In the side of a robot's wrist, three spur gears in a row carry the tool's rotation forward. This is the first and the last of them; the middle one has 30 teeth of module 2 and stands 54 mm away. With two in each robot we need 3,000 a year.

The gear also has to drive, or be driven by, a bevel gear on the same axis. Measured outward from that bevel's apex, its splined bore (15 teeth, module 1, 25 degree flanks) runs from 18.6 to 49 mm, followed by a clear bore of 18 mm up to 62 mm.

Two ball bearings, 25 × 37 × 7 mm, sit at 107 to 114 mm and at 130 to 137 mm, with the gear room, 58 mm across, between them. They slide into their housings with the gear. Peak torque is 45 N m. Play adds to the error at the tool.

Play matters here, so spur gear, journals and splined shaft are one piece, and the spline is the only joint between this gear and the bevel.

A 54 mm centre distance to 30 teeth of module 2 leaves 24 teeth, 52 mm over the tips. They are 12 mm wide and keep 2 mm from each wall of the room. At peak the teeth push with 45 / 0.024 = 1,875 N, which bends them with about 230 N/mm². That calls for case-hardened 16MnCr5.

Each 7 mm journal is ground to a press fit and ends at a 28.5 mm shoulder, so both bearings go on at the bench.

The shank is 17 mm thick to pass the bevel's 18 mm bore. Its spline runs from 22 to 44 mm. Next to it an 11 mm neck lets the hob run out. At 12.4 mm this neck is the weakest place, with 120 N/mm² of shear at peak.

CAD program (CadQuery, mm):

```python
"""Twist gear."""

import math
import cadquery as cq


def polar(radius, angle):
    return radius * math.cos(math.radians(angle)), radius * math.sin(math.radians(angle))


EDGE = 0.5
CHEEK_BACKLASH = 0.04
SPLINE_PLAY = 0.02
WRIST_MODULE = 2
TWIST_SPLINE = 15
TWIST_JOURNAL = 17
HOB_ROOM = 11
GEAR_FLOOR = -114
GEAR_SPLIT = -130
TWIST_GEAR_TEETH = 24
SMALL_JOURNAL = 25.01


def tooth_half(module, count, angle, backlash, radius):
    """Half the angle that an involute tooth takes up at a radius."""
    pressure = math.radians(angle)
    pitch_radius = module * count / 2
    roll = math.acos(min(1, pitch_radius * math.cos(pressure) / radius))
    return math.degrees((math.pi * module / 2 - backlash) / (2 * pitch_radius) + math.tan(pressure) - pressure - math.tan(roll) + roll)


def tip_d(module, count):
    return module * (count + 2)


def cut_teeth(shaft, module, count, start, end, angle, backlash):
    """Hobs spur teeth or a shaft's spline."""
    radii = [module * (count / 2 + height) for height in (-1.25, 0, 1.15)]
    halves = [tooth_half(module, count, angle, backlash, r) for r in radii]
    falling = [polar(r, half) for r, half in zip(radii, halves)][::-1]
    rising = [polar(r, 360 / count - half) for r, half in zip(radii, halves)]
    gap = (
        cq.Workplane("XY", origin=(0, 0, start))
        .moveTo(*falling[0])
        .threePointArc(falling[1], falling[2])
        .lineTo(*rising[0])
        .threePointArc(rising[1], rising[2])
        .lineTo(*polar(tip_d(module, count) / 2 + module / 3, 180 / count))
        .close()
        .extrude(end - start)
        .val()
    )
    gaps = cq.Workplane("XY").polarArray(0, 0, 360, count).eachpoint(lambda loc: gap.moved(loc))
    return shaft.cut(gaps)


TRAIN = (2 - GEAR_FLOOR, -2 - GEAR_SPLIT)

# diameter, level at which the step ends, ends with a chamfer
TWIST_GEAR = [
    (TWIST_SPLINE + 2, 44, "<Z or >Z"),
    (TWIST_SPLINE - 2.6, 44 + HOB_ROOM, None),
    (TWIST_JOURNAL, -7 - GEAR_FLOOR, "<Z"),
    (SMALL_JOURNAL, -GEAR_FLOOR, "<Z"),
    (28.5, TRAIN[0], "<Z"),
    (tip_d(WRIST_MODULE, TWIST_GEAR_TEETH), TRAIN[1], "<Z or >Z"),
    (28.5, -GEAR_SPLIT, ">Z"),
    (SMALL_JOURNAL, 7 - GEAR_SPLIT, ">Z"),
]

shaft = cq.Workplane("XY")
start = 22
for diameter, end, edges in TWIST_GEAR:
    step = cq.Workplane("XY", origin=(0, 0, start)).circle(diameter / 2).extrude(end - start)
    if edges:
        step = step.faces(edges).edges().chamfer(EDGE)
    shaft = shaft.union(step) if shaft.solids().size() else step
    start = end

shaft = cut_teeth(shaft, WRIST_MODULE, TWIST_GEAR_TEETH, *TRAIN, 20, CHEEK_BACKLASH)
# An involute spline of module 1; 25 degree flanks
shaft = cut_teeth(shaft, 1, TWIST_SPLINE, 22, 44, 25, SPLINE_PLAY)

result = shaft
```
